Two drawer walls, 125 mm high and 16 mm thick, stand 625.8 mm apart and need a rear closure that also fixes the box's width, because the slides outside allow only 0.5 mm of error a side. Measured up from the walls' underside, each wall sends in two 4 x 40 mm screws at 30.5 and 94.5, on a line 302 mm behind the drawer front, and the closure may occupy 290 to 314 mm behind it. A 3 mm bottom sheet is fixed from below by 3 x 20 mm screws at 80 and 240 mm either side of the middle and hangs about 38 N on it; 6,000 a year, for dry rooms.

Length is the size that matters. The board is cut to the full 625.8 mm with square ends, so the screws pull the walls hard against it and it sets the width by itself.

I make it 16 mm thick. The screws enter end edges, where MDF splits easily: 16 mm leaves 6.6 mm of wood either side of a 2.8 mm pilot, while a 9 mm board would leave about 3 mm. The pilots are 26 mm deep for the 24 mm of screw that gets past the wall.

Four 2 mm pilots, 18 mm deep, in the lower edge take the bottom's screws. The height matches the walls at 125 mm, and the top edges are eased by 1 mm for the hand. It is a sawn and painted MDF rectangle, with holes only in its edges.

The model, in FreeCAD:

```python
"""Drawer back. z = 0 is the walls' underside; y = 0 is the line of the wall screws, 302 mm behind the drawer front."""

import FreeCAD as App
import Part
from FreeCAD import Vector

PARTITION_X = 350
EASE_R = 1  # board edges that a hand meets
BOARD = 16
BAY = 2 * PARTITION_X - BOARD
SYSTEM = 32
SCREW_PILOT = 2.8
LONG_DEPTH = 26
SMALL_PILOT = 2
SMALL_DEPTH = 18
SLIDE_T = 12.7
SLIDE_GAP = SLIDE_T + 0.4  # within the slides' +0.5 / -0, bare or painted; taken up by the inner rails' screw tabs
BOX_W = BAY - 2 * SLIDE_GAP
BOX_H = 125
BOX_SCREWS = (-SYSTEM, SYSTEM)
BASE_SCREW_XS = (-240, -80, 80, 240)

length = BOX_W - 2 * BOARD
board = Part.makeBox(length, BOARD, BOX_H, Vector(-length / 2, -BOARD / 2, 0))
top_edges = [
    e for e in board.Edges
    if e.BoundBox.ZMin > BOX_H - 1 and e.BoundBox.XLength > length / 2
]
board = board.makeFillet(EASE_R, top_edges)

holes = []
for side in (-1, 1):
    for d in BOX_SCREWS:
        holes.append(
            Part.makeCylinder(
                SCREW_PILOT / 2,
                LONG_DEPTH,
                Vector(side * length / 2, 0, BOX_H / 2 + d),
                Vector(-side, 0, 0),
            )
        )
for x in BASE_SCREW_XS:
    holes.append(Part.makeCylinder(SMALL_PILOT / 2, SMALL_DEPTH, Vector(x, 0, 0)))

result = board.cut(holes)
Part.show(result)
```
